A mobile machine's hydraulic tank needs a partition so that returning oil settles before the pumps draw it in again. The machine works across slopes of 55 degrees and along slopes of 30.

From the middle of the tank floor, x across and y along: the tank is 372 wide, 512 long and 246 high inside, and holds 37 L, about 194 mm deep when level. Oil returns at (-90, -150) and is drawn off at (-116, -22), at up to 50 L/min. Your part stands across the tank at y = -85. The drain is at (-125, -222), so the whole tank must empty past you. A 100 mm cleaning hole in the roof at (70, -120) is the only way in later. The floor is 4 mm steel, and the tank is closed round your part afterwards. 60 a year.

The baffle should slow the oil without ever cutting off the suction side. I make it a flat 3 mm sheet of S235, 332 × 190 mm, laser cut and welded to the floor only. The floor is still open at that stage, and no weld is needed at walls or roof.

It ends 4 mm below the level oil surface, so the main flow can't run straight across the top half of the tank.

The 20 mm gap at each side wall goes right down to the floor. On a cross slope the oil gathers in the lower corner and passes there, and the same gaps let the tank drain. Two 40 mm holes, 50 mm above the floor, add 2,513 mm². Even if all 50 L/min went through them, the oil would move at only 0.33 m/s.

The holes stand close to the middle, at x = -30 and 30. The straight line from the return to the suction crosses the baffle at x = -103, and a hole at x = -110 would span -130 to -90, so returning oil could run straight through to the pumps without settling. The nearer hole ends at x = -50, 53 mm short of that line. Both ends of the sheet are alike, so it can't be welded in the wrong way round.

The top corners are rounded by 15 mm for the hand that cleans the tank. The cleaning hole lies mostly on the return side and reaches just past the baffle, so the suction side is cleaned with a brush over the top edge.

The model, in FreeCAD:

```python
"""Oil tank baffle. Its origin is the middle of its foot, which stands at (0, -85) on the tank floor."""

import FreeCAD as App
import Part
from FreeCAD import Vector

OIL_TANK = (372, 520, 250)
TANK_T = 3


def holes(d, points):
    """Cylinders through the sheet at points (x, z)."""
    return [Part.makeCylinder(d / 2, TANK_T + 2, Vector(x, -TANK_T / 2 - 1, z), Vector(0, 1, 0)) for x, z in points]


half = OIL_TANK[0] / 2 - 20
part = Part.makeBox(2 * half, TANK_T, 190, Vector(-half, -TANK_T / 2, 0))
top_corners = [e for e in part.Edges if abs(e.CenterOfMass.x) > half - 0.1 and e.CenterOfMass.z > 190 - 0.1]
part = part.makeFillet(15, top_corners)
part = part.cut(holes(40, [(x, 50) for x in (-30, 30)]))  # clear of the line from return to suction, whichever way round the sheet stands

result = part
Part.show(result)
```
